Cover for the control case on a powered glove's forearm; it meets knocks, dust and sweat.

- Datum: case underside z = 0, board centre x = y = 0.
- Case rim at z = 11.5: x -45 to 67, y ±24, corners 3.5 mm; walls 1.5 mm, but 3 mm at x = 67.
- Board top at z = 4.6, with holes at (±40, ±19). M2 x 8 screws come up from the underside, heads flush, and must clamp board and cover.
- Six 2 mm light pipes: x = 2 to 22 in steps of 4, y = -19.5.
- Plugs are reached with the cover on. Motor sockets: mouths at y = 20.9, x ±35.8, 2.2 mm high. Sensor sockets: mouths at x = -41.6, y ±11.9, 4.3 mm high.
- A toggle switch sits in the x = 67 wall at y = -14.5, z = 6.5, in a 6.3 mm slot open to the rim. Its lever reaches 15 mm out and must not be knocked. Its body lies behind the wall, from x = 54 to 64 and y = -21 to -8, with its top at z = 10.5.
- 50 a year.

Posts, skirts and a fin on one thin plate would need a costly mould, and 50 a year don't repay it. Laser sintered PA12 makes them in one piece.

The plate is 1.5 mm thick, with a 1.2 mm lip that centres it inside the walls with 0.3 mm of play. Beside the toggle switch the lip ends at x = 53, 1 mm short of the switch's body. If it ran on to x = 61.6, as on the other side, it would lie flush with the body and reach 0.2 mm below its top, so it could catch there. Four 6 mm posts reach down to the board, so the screws from below clamp case, board and lid together. They hold melted-in M2 inserts in blind holes, which leave the top closed.

Along the two plug sides the plate is cut back into bays, so fingertips reach the plugs. A skirt round each bay comes down to 0.3 mm above the sockets and keeps most dust from the board. It doesn't keep out sweat, which can run in between the sockets and at the bays' ends, through gaps up to 2.2 mm wide and 4.6 mm high. So the board's designer is asked for a clear acrylic conformal coating on both faces, 0.03 to 0.13 mm thick, with the sockets and the posts' seats masked. The board must have it before the glove is worn. The sockets' contacts stay bare, and get silicone grease before the plugs go in.

A small tongue, 5.7 mm wide, fills the slot above the switch. Over the lever a fin 8 mm wide and 2 mm thick runs 16 mm out, just past its tip. The light pipes sit in 2.3 mm holes.

CAD program (build123d, mm):

```python
"""Lid."""

from build123d import *

PRINT_PLAY = 0.3
BOARD_LENGTH = 86
BOARD_WIDTH = 44
BOARD_THICK = 1.6
BOARD_HOLES = [(x * (BOARD_LENGTH / 2 - 3), y * (BOARD_WIDTH / 2 - 3)) for x in (-1, 1) for y in (-1, 1)]
DRIVER_PITCH = 24.5
LED_XS, LED_Y = [2 + 4 * k for k in range(6)], -19.5
SOCKETS = {
    **{f"J{3 + k}": ("Motor", ((k - 1) * DRIVER_PITCH, 17.6), 90) for k in range(3)},
    "J6": ("Sensor", (-39.2, 6.5), 180),
    "J7": ("Sensor", (-39.2, -6.5), 180),
    "J1": ("Power", (37.8, 8.5), 0),
    "J2": ("Mode", (39.2, -10), 0),
}
SOCKET_SIZES = {"Motor": (22.5, 6, 2.2), "Sensor": (10.8, 4.2, 4.3), "Power": (9, 7, 2.2), "Mode": (7, 4.2, 4.3)}  # Pico-Lock and JST GH: width, depth, height
CASE_WALL, PANEL_WALL, CASE_PLAY, CASE_CORNER, BOARD_Z, CASE_HEIGHT, SWITCH_ROOM = 1.5, 3, 0.5, 3.5, 3, 11.5, 21
CASE_X0, CASE_X1, CASE_WIDTH = -BOARD_LENGTH / 2 - CASE_PLAY - CASE_WALL, BOARD_LENGTH / 2 + SWITCH_ROOM + PANEL_WALL, BOARD_WIDTH + 2 * (CASE_PLAY + CASE_WALL)
BOARD_TOP = BOARD_Z + BOARD_THICK
POST_D, INSERT_D, INSERT_HOLE_DEPTH, LID_LIP, LIGHT_PIPE = 6, 3, 5.5, (1.2, 1.2, PRINT_PLAY), (2, 7)
LIGHT_HOLE = LIGHT_PIPE[0] + PRINT_PLAY
BAYS, BAY_LEDGE = ("Motor", "Sensor"), 0.3  # these plugs lie in the open, in bays of the case
PANEL_Z = 6.5
MODE_SWITCH_Y = -14.5
SWITCH_HOLE = 6.3
SWITCH_CLEAR = (11, 16)  # the lip leaves this room, behind the wall and along it, for the switch's body of 10 by 13
GUARD = (16, 8, 2)  # a fin on the case and one on the lid shield the mode switch's lever
PLUG_OUT = 4


def case_outline(inside=False, shrink=0.0):
    x0, x1, wall = (CASE_X0 + CASE_WALL, CASE_X1 - PANEL_WALL, CASE_WALL) if inside else (CASE_X0, CASE_X1, 0)
    with BuildSketch() as outline:
        with Locations(((x0 + x1) / 2, 0)):
            RectangleRounded(x1 - x0 - 2 * shrink, CASE_WIDTH - 2 * (wall + shrink), max(CASE_CORNER - wall - shrink, 0.5))
    return outline.sketch


def socket_place(ref):
    """In the case: on the board under the socket's mouth, +x out of it."""
    kind, (x, y), way = SOCKETS[ref]
    return Pos(x, y, BOARD_TOP) * Rot(0, 0, way) * Pos(SOCKET_SIZES[kind][1] / 2 + 0.3, 0, 0)


def socket_refs(kind):
    return [ref for ref, socket in SOCKETS.items() if socket[0] == kind]


def plug_bay(kind, grow=0.0):
    """The recess in which a fingertip reaches the plugs of one kind and their latches."""
    first, *_, last = (socket_place(ref) for ref in socket_refs(kind))
    span = last.position - first.position
    with BuildSketch() as bay:
        with Locations(Pos(span.X / 2, span.Y / 2, -BOARD_TOP) * first * Pos(-BAY_LEDGE - grow, 0)):
            Rectangle(2 * PLUG_OUT, span.length + SOCKET_SIZES[kind][0] + 2 * (PRINT_PLAY + grow), align=(Align.MIN, Align.CENTER))
    return bay.sketch


def guard_outline():
    length, width, _ = GUARD
    with BuildSketch() as outline:
        with Locations((CASE_X1 - PANEL_WALL, MODE_SWITCH_Y)):
            Rectangle(PANEL_WALL + length, width, align=(Align.MIN, Align.CENTER))
        fillet(outline.vertices().group_by(Axis.X)[-1], width / 2 - 1)
    return outline.sketch


lip_wall, lip_height, lip_play = LID_LIP
with BuildPart() as lid:
    extrude(Pos(0, 0, CASE_HEIGHT) * case_outline(), CASE_WALL)
    fillet(lid.edges().group_by(Axis.Z)[-1], CASE_WALL - 0.1)
    with BuildSketch(Plane.XY.offset(CASE_HEIGHT)):
        add(case_outline(True, lip_play))
        add(case_outline(True, lip_play + lip_wall), mode=Mode.SUBTRACT)
        with Locations((CASE_X1 - PANEL_WALL, 0)):
            Rectangle(4 * lip_wall, CASE_WIDTH, mode=Mode.SUBTRACT)
        with Locations((CASE_X1 - PANEL_WALL, MODE_SWITCH_Y)):
            Rectangle(2 * SWITCH_CLEAR[0], SWITCH_CLEAR[1], mode=Mode.SUBTRACT)
    extrude(amount=-lip_height)
    with BuildSketch(Plane.XY.offset(CASE_HEIGHT)):
        with Locations(*BOARD_HOLES):
            Circle(POST_D / 2)
    extrude(amount=BOARD_TOP - CASE_HEIGHT)
    with BuildSketch(Plane.YZ.offset(CASE_X1 - lip_play)):  # a tongue that closes the switch's slot
        with Locations((MODE_SWITCH_Y, CASE_HEIGHT)):
            Rectangle(SWITCH_HOLE - 2 * lip_play, CASE_HEIGHT - PANEL_Z - SWITCH_HOLE / 2, align=(Align.CENTER, Align.MAX))
    extrude(amount=2 * lip_play - PANEL_WALL)
    for kind in BAYS:  # a skirt comes down to the sockets and closes each bay
        with BuildSketch(Plane.XY.offset(CASE_HEIGHT)):
            add(plug_bay(kind, lip_wall))
            add(case_outline(True, lip_play), mode=Mode.INTERSECT)
        extrude(amount=BOARD_TOP + SOCKET_SIZES[kind][2] + lip_play - CASE_HEIGHT)
        extrude(plug_bay(kind), CASE_HEIGHT + CASE_WALL, mode=Mode.SUBTRACT)
    with Locations(*[Pos(x, y, BOARD_TOP) * Rot(180, 0, 0) for x, y in BOARD_HOLES]):
        Hole(INSERT_D / 2, INSERT_HOLE_DEPTH)
    with Locations(*[(x, LED_Y, CASE_HEIGHT + CASE_WALL) for x in LED_XS]):
        Hole(LIGHT_HOLE / 2)
    extrude(Pos(0, 0, CASE_HEIGHT) * guard_outline(), GUARD[2])

result = lid.part
```
